A door lock needs a spindle that passes a lever's quarter turn through the door to a pinion and a cam; 3,000 a year. Depths run from the door's outer face, negative outward.

The spindle turns in an 18.25 mm plastic bore from -3 to 5.7. Around the bore, on the outside, a raised quarter ring, 11 to 16 mm in radius and 3.3 high, must stop it at both ends of the 90 degrees. The lever hangs on a 3 mm cross pin, 7 mm above the axis at -12.5, and is 18.8 mm wide inside. Swung out 30 degrees, it must land at -6.5, up to 20 mm above the axis. An 8 mm spring, 15 mm long when fitted, pushes the lever from -17.

Pinion and cam have 10 mm square holes and fill depths 5.9 to 27.4; one M4 screw with a washer clamps them. The hand brings 5.8 N·m in use and 17.4 N·m against the stop. Pulling the lever outward puts 1.6 kN on the cross pin.

Flange, lugs, journal and square lie in line on one axis, so one zinc die casting does all four jobs. Only the cross hole and the M4 thread are machined.

The flange is 3.5 mm thick. Its upper half is 32 mm wide and reaches 20 mm up; its lower half is a disc of 10.6 mm radius that passes inside the stop ring. The step between them meets the ring at both ends of the turn: 17.4 N·m at a radius of 13.5 mm is 1.3 kN. The same upper half takes the lever's landing.

Two lugs, 4.2 mm thick, hold the cross pin in a 3.2 mm hole. Only 1.4 mm of metal lies outside that hole, so this is the place to test under the 1.6 kN. A 9 mm pocket between the lugs seats the spring at depth -2.

The 18 mm journal ends in a shoulder for the pinion. The square stops 0.3 mm short of the cam's face, so the screw clamps cam and pinion instead of bottoming on the spindle.

The part in OpenSCAD (millimetres):

```openscad
/* Spindle. */

$fn = 96;

FRAME_T = 2.28;
PLATE_T = 3.04;
DRAFT = 1;
DOOR_REBATE = 22;
SPINDLE_Y = 50;
DRIVE = 10;
ROD_D = 5.9;
ROD_Z = 4.7;
LINK_Z = ROD_Z + 0.2 * ROD_D;
CAM_Z = DOOR_REBATE + FRAME_T + 0.1;
HOUSING_T = 3;
JOURNAL = 18;
STOP_R = [11, 16];
FLANGE_Z = -6.5;
LEVER_FACE = -19;
LEVER_W = 24;
PIVOT_Y = SPINDLE_Y + 7;
PIVOT_Z = -12.5;
PIVOT_D = 3;
SPRING_D = 8;
SPRING_L = 15;

SPINDLE_END = CAM_Z + PLATE_T - 0.3;
SPINDLE_TAP = 12;
SPRING_SEAT = LEVER_FACE + 2 + SPRING_L;

eps = 0.01;

// Drafted round of radius r at z = 0; root extends it below, at the same draft.
module frustum(r, height, draft, root = 0) {
    translate([0, 0, -root])
        cylinder(h = height + root, r1 = r + root * tan(draft), r2 = r - height * tan(draft));
}

module peg(d, height, z, draft = DRAFT) {
    translate([0, 0, z]) frustum(d / 2, height, draft, eps);
}

// Drafted block with rounded upright edges, rooted in the body below it.
module block(size, r, height, draft) {
    hull()
        for (x = [-1, 1], y = [-1, 1])
            translate([x * (size[0] / 2 - r), y * (size[1] / 2 - r), 0])
                frustum(r, height, draft, eps);
}

// Places children at height z, looking along -z, with their y axis along -y.
module facing_down(z) {
    translate([0, 0, z]) rotate([180, 0, 0]) children();
}

// the flange's larger half meets the housing's stop, and bears the lever's heel
module flange(height, draft) {
    corner_r = 6;
    hull()
        for (x = [-1, 1]) {
            translate([x * (STOP_R[1] - corner_r), -20 + corner_r, 0])
                frustum(corner_r, height, draft);
            // square corner, 2 mm wide
            translate([x * (STOP_R[1] - 1), -1, 0])
                rotate(45)
                    scale([sqrt(2), sqrt(2), 1])
                        frustum(1, height, draft, $fn = 4);
        }
}

module ears(height, draft) {
    ear_y = PIVOT_Y - SPINDLE_Y + 3.2 - 15 / 2;
    for (x = [-14.2 / 2, 14.2 / 2])
        translate([x, -ear_y, 0]) block([4.2, 15], 0.8, height, draft);
}

module spindle_casting() {
    flange_t = -HOUSING_T - FLANGE_Z;

    difference() {
        union() {
            facing_down(-HOUSING_T) {
                flange(flange_t, DRAFT / 2);
                frustum(STOP_R[0] - 0.4, flange_t, DRAFT / 2);
            }
            facing_down(FLANGE_Z) ears(FLANGE_Z - PIVOT_Z + 3, DRAFT);
            peg(JOURNAL, LINK_Z + HOUSING_T, -HOUSING_T, DRAFT / 2);
            translate([0, 0, LINK_Z])
                block([DRIVE, DRIVE], 0.8, SPINDLE_END - LINK_Z, DRAFT / 2);
        }
        peg(SPRING_D + 1, SPRING_SEAT - FLANGE_Z, FLANGE_Z, 2 * DRAFT);
        peg(2.6, SPINDLE_END - SPRING_SEAT, SPRING_SEAT, -DRAFT / 2);
    }
}

module spindle() {
    difference() {
        spindle_casting();
        for (hole = [[3.3, SPINDLE_TAP + 4], [4, SPINDLE_TAP]])
            translate([0, 0, SPINDLE_END - hole[1]])
                cylinder(h = hole[1] + eps, d = hole[0]);
        translate([0, PIVOT_Y - SPINDLE_Y, PIVOT_Z])
            rotate([0, 90, 0])
                cylinder(h = LEVER_W, r = PIVOT_D / 2 + 0.1, center = true);
    }
}

spindle();
```
